Inside the belly of an outdoor animatronic figure, an electrical junction box hangs over a service hatch. This part holds the box's mounting plate out from the frame.

- The frame offers the open front end of a rectangular tube, 60 wide, 80 high, wall 4. Datum: the middle of its inner floor, at the mouth.
- The plate's top face is level with that floor. It spans 203 to 307 mm ahead of the mouth, is 176 mm wide and is centred 55 mm to the right. One of its M4 threads for the box lies 215 mm ahead of the mouth and 20 mm to the left.
- Box, board and cables weigh about 2 kg. A fitter pushing plugs home adds 100 N upward.
- Damp air; the frame is hot-dip galvanised after welding.
- One per figure, 30 a year.

Floor and plate are at one height, so a straight bar can lie on both without a step or bracket. I use 30 × 30 × 2 square tube in S235, sawn square at 320 mm.

Forty millimetres go inside the frame tube, where the arm rests on the floor and is welded at the mouth: across its underside and 10 mm back along each side, because only this weld keeps the inner end from lifting under the box's weight. The other 280 mm reach forward and lap 77 mm over the plate, enough for a weld along each side. The left one starts 25 mm in from the plate's rear edge, to spare the M4 thread 5 mm beside the arm.

The fitter's push bends it most at the mouth: 100 N × 255 mm / 1,810 mm³ = 14 MPa. The box moves about 0.1 mm, so plugs can be pressed in firmly.

Both ends stay open, so zinc drains out and no vent holes are needed.

The part in FreeCAD (millimetres):

```python
"""Box arm. It is drawn from the middle of its inner end, 40 behind the frame tube's mouth and 15 above its floor: z runs forward along the bar, y up and x to the left."""

import FreeCAD as App
import Part
from FreeCAD import Vector

STAY_TUBE = (30, 30, 2)
OUTRIGGER_END = -615
BOX_Y = -870


def rounded_bar(w, h, radius, length):
    bar = Part.makeBox(w, h, length, Vector(-w / 2, -h / 2, 0))
    corners = [e for e in bar.Edges if e.BoundBox.ZLength > length / 2]
    return bar.makeFillet(radius, corners)


w, h, wall = STAY_TUBE
length = (OUTRIGGER_END + 40) - (BOX_Y - 25)

outside = rounded_bar(w, h, 2 * wall, length)
inside = rounded_bar(w - 2 * wall, h - 2 * wall, wall, length)

result = outside.cut(inside)
Part.show(result)
```
